At the rear of a drone's left boom, this piece fairs the tube and carries the root of a sloping tail panel. Distances are in mm, aft from the boom's end.
- Boom: 50 outside, 1 wall. M4 screws come through it at -25, above and below.
- A 22 mm aluminium tube of 1 wall on the boom's axis, from -60 to 275, stiffens the joint; two M4 bolts cross it at 227 and 255.
- Tail panel: 180 chord, 16 thick, leading edge at 260, rising 37 degrees inboard. It starts 45 from the boom's axis.
- Its 12 mm spar lies 45 behind the leading edge and must be held here. A servo lead with a plug needs a 10 mm way, 72.5 behind the leading edge.
- Load: up to 75 N across the panel, at its spar and 344 from the boom's axis.
- The tail must unplug from the boom.
- 60 a year.

Two hollow shapes cross at right angles, one of them sloping at 37 degrees, with sockets for two tubes and a cable way inside. Sintered PA12 makes that in one piece.

A load of 75 N at the spar, 305 mm behind the boom's end, gives 23 N m there. The 22 mm tube can take all of it at about 70 MPa. The load also acts 344 mm from the boom's axis, so it twists the cone by up to 26 N m if the tail's other half gives no help. The tube isn't bolted in the spigot, so the nylon carries that twist to the boom's screws. In its wall that is about 7 MPa, which is little for PA12. But each of the two screws, 24.5 mm from the axis, then takes about 530 N: 18 MPa on average over an insert 5 mm across and 6 mm long, and several times that at its outer end, where the nylon may yield. So the screws rely on the other half. With the panel's top held by it, the twist is about 3/16 x 75 N x 0.69 m = 10 N m, or 200 N a screw and 7 MPa on average, which the nylon can take. Otherwise it is a fairing and holder: a 1.8 mm wall, tapering from 50 mm to 30 mm across near the tip.

Solid rings grip the tube where force passes: two inside the spigot and one at each cross bolt. The spigot is 60 mm long and 47.5 mm across, a sliding fit in the 48 mm bore, with threaded inserts under the boom's two screws. Undo those on both booms and the whole tail pulls out.

A stub of the panel's own section grows out of the side, with a 12.3 mm socket for the spar and the 10 mm way beside it. An 8 mm hole in the stub and a 5 mm one at the tip let out powder.

The part in CadQuery (millimetres):

```python
"""Left tail cone, about the boom's axis: x to the left, z up, y aft with the boom's end at 770."""

import math
import cadquery as cq

SIDES = (1, -1)  # left, right
BOND = 0.15
TUBE_WALL = 1
BOOM_D = 50
BOOM_YS = (-480, 770)
BOOM_END = 1215
CONE_SPIGOT, CONE_WALL, CONE_RADII = 60, 1.8, ((900, 22), (1050, 19), (1195, 15))
CONE_BOLT_YS, CONE_BOLT_HOLE, CONE_HEAD_Z, CONE_NUT_Z = (997, 1025), 4.2, 18, -15
TAIL_TUBE_D = 22
TAIL_SCREW_Y = 745
TAIL_INSERT_Z = 23.6
TAIL_Y, TAIL_CHORD, TAIL_THICK, TAIL_SLOPE, TAIL_SKIN = 1030, 180, 16, 37, 1
PANEL_S = (45, 640)
TAIL_SPAR_C = 45
TAIL_SPAR_D = 12
TAIL_RIB = 3
NOSE_VENT_C = 24
TAIL_VENT_D = 8
SERVO_C = 80
SERVO_OFFSET = 7.5
SERVO_WAY_D = 10

BOOM_R = BOOM_D / 2
SLOPE = math.radians(TAIL_SLOPE)
STUB = cq.Plane(origin=(0, TAIL_Y, 0), xDir=(0, 1, 0), normal=(-math.cos(SLOPE), 0, math.sin(SLOPE)))


def at_span(start):
    """A workplane across the tail panel: x along the chord, y through the thickness."""
    return cq.Workplane(STUB).workplane(offset=start)


def tail_half_thickness(c):
    """NACA four-digit section with a blunt trailing edge."""
    u = c / TAIL_CHORD
    return 5 * TAIL_THICK * (0.2969 * math.sqrt(u) - 0.126 * u - 0.3516 * u ** 2 + 0.2843 * u ** 3 - 0.1015 * u ** 4) + 0.45 * u


def tail_section(start, end, inset=0):
    chord_end = TAIL_CHORD - 16 * bool(inset)
    top = [(2 * inset + (chord_end - 2 * inset) * (k / 9) ** 2) for k in range(1, 10)]
    top = [(c, tail_half_thickness(c) - inset * (1.25 if c < 6 else 1.05)) for c in top]
    outline = [*top[::-1], (2 * inset, 0), *[(c, -n) for c, n in top]]
    return at_span(start).spline(outline).close().extrude(end - start)


def tail_cells(start, end, chord_end):
    """The hollows before and behind the spar's sleeve."""
    length = end - start
    behind = TAIL_CHORD - chord_end
    return (
        tail_section(start, end, TAIL_SKIN)
        .cut(at_span(start).moveTo(TAIL_SPAR_C, 0).circle(TAIL_SPAR_D / 2 + BOND + TAIL_SKIN).extrude(length))
        .cut(at_span(start).moveTo(TAIL_SPAR_C, 0).rect(8, 2 * TAIL_THICK).extrude(length))
        .cut(at_span(start).moveTo(chord_end + behind / 2, 0).rect(behind, 2 * TAIL_THICK).extrude(length))
    )


def span_hole(c, start, end, d):
    return at_span(start).moveTo(c, 0).circle(d / 2).extrude(end - start)


def make_left_tail_cone():
    """The boom's tapered end with the stub of the tail panel."""
    start, plug, bore = BOOM_YS[1] - CONE_SPIGOT, BOOM_R - TUBE_WALL - 0.25, TAIL_TUBE_D / 2 + BOND
    outside = [(BOOM_R, BOOM_YS[1]), *[(r, y) for y, r in CONE_RADII]]
    inside = [(r - CONE_WALL, y) for r, y in outside]

    flank = (
        cq.Workplane("XY")
        .moveTo(0, start)
        .lineTo(plug - 1, start)
        .lineTo(plug, start + 1)
        .lineTo(plug, BOOM_YS[1])
        .lineTo(*outside[0])
        .spline(outside[1:], includeCurrent=True)
    )
    outline = flank.spline(
        [(0, BOOM_END)], tangents=[flank.val().tangentAt(1), (-1, 0)], includeCurrent=True
    ).close()
    profile = cq.Face.makeFromWires(outline.val()).clean()  # flank and tip become one smooth edge
    body = cq.Workplane("XY").add(profile).revolve(360, (0, 0, 0), (0, 1, 0))

    body = (
        body.union(tail_section(0, PANEL_S[0] - 0.2))
        .cut(tail_cells(BOOM_R - 3, PANEL_S[0] - 2 * TAIL_RIB, TAIL_CHORD - 20))
        .cut(span_hole(NOSE_VENT_C, BOOM_R, PANEL_S[0], TAIL_VENT_D))
        .cut(span_hole(TAIL_SPAR_C, 0, PANEL_S[0], TAIL_SPAR_D + 2 * BOND))
        .cut(span_hole(SERVO_C - SERVO_OFFSET, 0, PANEL_S[0], SERVO_WAY_D))
    )

    front, ((r0, y0), (r1, y1)) = TAIL_SCREW_Y, inside[1:3]  # solid rings carry the tail tube and the screws
    rings = [(bore if solid else r0 + (r1 - r0) * (y + v - y0) / (y1 - y0), y + v) for y in CONE_BOLT_YS for v, solid in ((-8, False), (-8, True), (8, True), (8, False))]
    room = [(0, start), (bore, start), (bore, start + 4), (plug - 2, start + 4), (plug - 2, front - 6), (bore, front - 6), (bore, front + 6), (plug - 2, front + 6),
            (plug - 2, BOOM_YS[1] + 4), (inside[0][0] - 0.3, BOOM_YS[1] + 8), inside[1], *rings, inside[2], inside[3],
            (8, BOOM_END - 8), (2.5, BOOM_END - 4), (2.5, BOOM_END + 1), (0, BOOM_END + 1)]
    body = body.cut(cq.Workplane("XY").polyline(room).close().revolve(360, (0, 0, 0), (0, 1, 0)))

    for side in SIDES:
        screw_hole = (
            cq.Workplane("XY", origin=(0, TAIL_SCREW_Y, side * (TAIL_INSERT_Z + 1)))
            .circle(5 / 2)
            .extrude(-side * 10)
        )
        body = body.cut(screw_hole)

    bolts = [(0, y) for y in CONE_BOLT_YS]
    body = body.cut(cq.Workplane("XY").pushPoints(bolts).circle(CONE_BOLT_HOLE / 2).extrude(BOOM_R, both=True))
    for z, side in zip((CONE_HEAD_Z, CONE_NUT_Z), SIDES):
        seats = cq.Workplane("XY", origin=(0, 0, z)).pushPoints(bolts).circle(12 / 2).extrude(side * 8)
        body = body.cut(seats)
    return body


result = make_left_tail_cone()
```
